We need the piece that closes the chest of a walking toy from below. When a child lifts the toy, the front yoke, with head and front legs (about 0.1 kg), drops onto it.

Heights are from the ground, y runs backward from the yoke's upright axis, x from the middle. Two side walls, 3 mm thick, have their inner faces at x = ±17.5. Each has a slot for this piece from y = 16 to 38, 2.9 mm high, centred at 52.8. The yoke's lever sweeps above, with its underside at 54.7. A foot of the yoke reaches down to 53.5 and back to y = 11. The battery box starts at y = 29.6.

A lead goes down through one hole in the box's ear and up through another, at x = 0 and −5.5, y = 27, and needs free room above them. It then goes up near x = −12, y = 19.5; its plug is 5.8 × 4.4 mm. Indoor use, no glue. 20,000 a year.

A flat 3 mm plywood plate does this, routed in one pass. In the 2.9 mm slots it holds by squeeze, and its top comes to 54.3, so the yoke drops only 0.4 mm before it is caught.

The plate runs from y = 12, which is 1 mm behind the yoke's foot, to 29.3, just short of the battery box. That is too short for the slots, so the tabs run on backward inside the walls to y = 38 and use all 22 mm. They stand 2 mm proud of the walls' outer faces, with 0.6 mm rounded corners as a lead-in.

The rear edge has a bay 9.9 mm wide and 3.4 mm deep over the ear's holes, so the lead can loop there. A 5 × 7 mm window lets the plug through, turned to suit. The cutter leaves round inside corners, so the corners at the tabs are relieved and the plate seats against the walls.

The model, in CadQuery:

```python
"""Floor. Keeps the front yoke in when the toy is lifted. Its tabs run back past the battery box's front.
x and y are as in the brief; z = 0 is the middle of the plate's thickness, 52.8 above the ground."""

import cadquery as cq

PLY = 3
RELIEF_R = 0.8  # a 1.5 cutter clears each square inside corner
WALL_X = 19
FLOOR_FRONT = 12
WALL_IN, WALL_OUT = WALL_X - PLY / 2, WALL_X + PLY / 2
FLOOR_TAB_Y, FLOOR_TAB, FLOOR_TAB_OUT = 27, 22, 2
LEAD_WAY = (5, 7)
FLOOR_WAY_AT = (-12, 19.5)
BATTERY_Y = (29.6, 91.4)
EAR_HOLES, EAR_HOLE = ((0, 27), (-5.5, 27)), 2.2  # the battery lead is woven through these


back, tip = BATTERY_Y[0] - 0.3, WALL_OUT + FLOOR_TAB_OUT
start, end = FLOOR_TAB_Y - FLOOR_TAB / 2, FLOOR_TAB_Y + FLOOR_TAB / 2
right = [(WALL_IN, FLOOR_FRONT), (WALL_IN, start), (tip, start), (tip, end), (WALL_IN, end), (WALL_IN, back)]
left = [(-x, y) for x, y in reversed(right)]
floor = (
    cq.Workplane("XY")
    .polyline(right + left)
    .close()
    .extrude(PLY / 2, both=True)
    .edges("|Z and (<X or >X)")
    .fillet(0.6)
)

# room over the battery box's ear
ear_room = (
    cq.Workplane("XY")
    .box(2 * EAR_HOLE - EAR_HOLES[1][0], 2 * (back - EAR_HOLES[0][1] + EAR_HOLE / 2), PLY)
    .edges("|Z")
    .fillet(1.2)
    .translate((EAR_HOLES[1][0] / 2, back, 0))
)
lead_way = cq.Workplane("XY").box(*LEAD_WAY, PLY).edges("|Z").fillet(1).translate((*FLOOR_WAY_AT, 0))

# Clears out each square inside corner, so that the piece that meets it can seat.
shift = (RELIEF_R - 0.03) / 2**0.5
reliefs = (
    cq.Workplane("XY")
    .pushPoints([(side * (WALL_IN + shift), start - shift) for side in (-1, 1)]
                + [(side * (WALL_IN - shift), back + shift) for side in (-1, 1)])
    .circle(RELIEF_R)
    .extrude(PLY / 2, both=True)
)

result = floor.cut(ear_room).cut(lead_way).cut(reliefs)
```
